- A child turns this to command one joint of a desktop robot arm. Heights are from the panel's top face.
- Shaft: 6 mm diameter, ending at 12.6 mm. Its top 7 mm are flatted to 4.5 mm thickness.
- A panel nut, 9 mm across flats and 2 mm high, lies round the shaft. The 7 mm threaded bush ends at 3.1 mm. Both should be hidden.
- Neighbouring knobs stand 24 and 25 mm away, and fingers must fit between.
- The shaft turns 300° between stops, and the knob must not slip there.
- It must come off again, and show where it points.
- Indoors. Four per arm, 600 a year.

A press fit on a printed bore would loosen with children twisting against the stops, so an M3 set screw bears on the shaft's flat. Its thread is a steel nut, slid up a 5.7 mm slot from below; the slot's sides stop it turning. The screw sits 8.5 mm above the skirt's lower edge, midway along the flat.

The knob is 14 mm across, which leaves 10 mm for fingers, and 16 mm high. The bore ends on the shaft's tip and so holds the skirt 0.6 mm off the panel. Inside the skirt an 11 mm recess clears the nut's corners, then narrows as a cone above the nut.

It is printed upright in PETG, less brittle than PLA round the screw, in fine layers. A notch in the top ring, in line with the set screw, is the pointer.

The part in FreeCAD (millimetres):

```python
"""Knob. z = 0 is the skirt's lower edge, 0.6 above the panel's top face."""

import FreeCAD as App
import Part
from FreeCAD import Vector

M3_HOLE = 3.4
NUT_FLATS = 5.5
NUT_H = 2.4
BOX_H = 29.6
LID_T = 2.4
DECK = BOX_H + LID_T
KNOB_D = 14
KNOB_H = 16
KNOB_Z = DECK + 0.6
SHAFT_D = 6
SHAFT_H = 15
SET_SCREW_Z, SET_NUT_Y = 8.5, 1.8  # the set screw bears on the flat

r, floor = KNOB_D / 2, BOX_H + SHAFT_H - KNOB_Z


def turned(points):
    """Solid of revolution about Z from a closed (radius, z) profile."""
    wire = Part.makePolygon([Vector(x, 0, z) for x, z in points + points[:1]])
    return Part.Face(wire).revolve(Vector(0, 0, 0), Vector(0, 0, 1), 360)


# Skirt, barrel, top ring and sunk top
knob = turned(
    [(0, 0), (r - 0.3, 0), (r - 0.3, 3.7), (r, 4), (r, KNOB_H - 2.6), (r - 0.6, KNOB_H - 2), (r - 0.4, KNOB_H - 1.6),
     (r - 0.4, KNOB_H - 0.5), (r - 0.9, KNOB_H), (r - 1.5, KNOB_H), (r - 2, KNOB_H - 0.5), (0, KNOB_H - 0.5)]
)
notch = Part.makeBox(0.8, 3, 1, Vector(-0.4, r - 2.5, KNOB_H - 0.5))  # pointer notch

# Room for the panel nut, and the bore
nut_room = turned([(0, 0), (5.5, 0), (5.5, 1.8), (3.3, 4), (0, 4)])
bore = Part.makeCylinder(SHAFT_D / 2 + 0.15, floor)

# Set screw's hole, and the slot that its nut slides up
screw_hole = Part.makeCylinder(M3_HOLE / 2, KNOB_D, Vector(0, 0, SET_SCREW_Z), Vector(0, 1, 0))
slot_w = NUT_FLATS + 0.2
nut_slot = Part.makeBox(slot_w, SET_NUT_Y + NUT_H, floor, Vector(-slot_w / 2, 0, 0))

result = knob.cut(notch).cut(nut_room).cut(bore).cut(screw_hole).cut(nut_slot).removeSplitter()
Part.show(result)
```
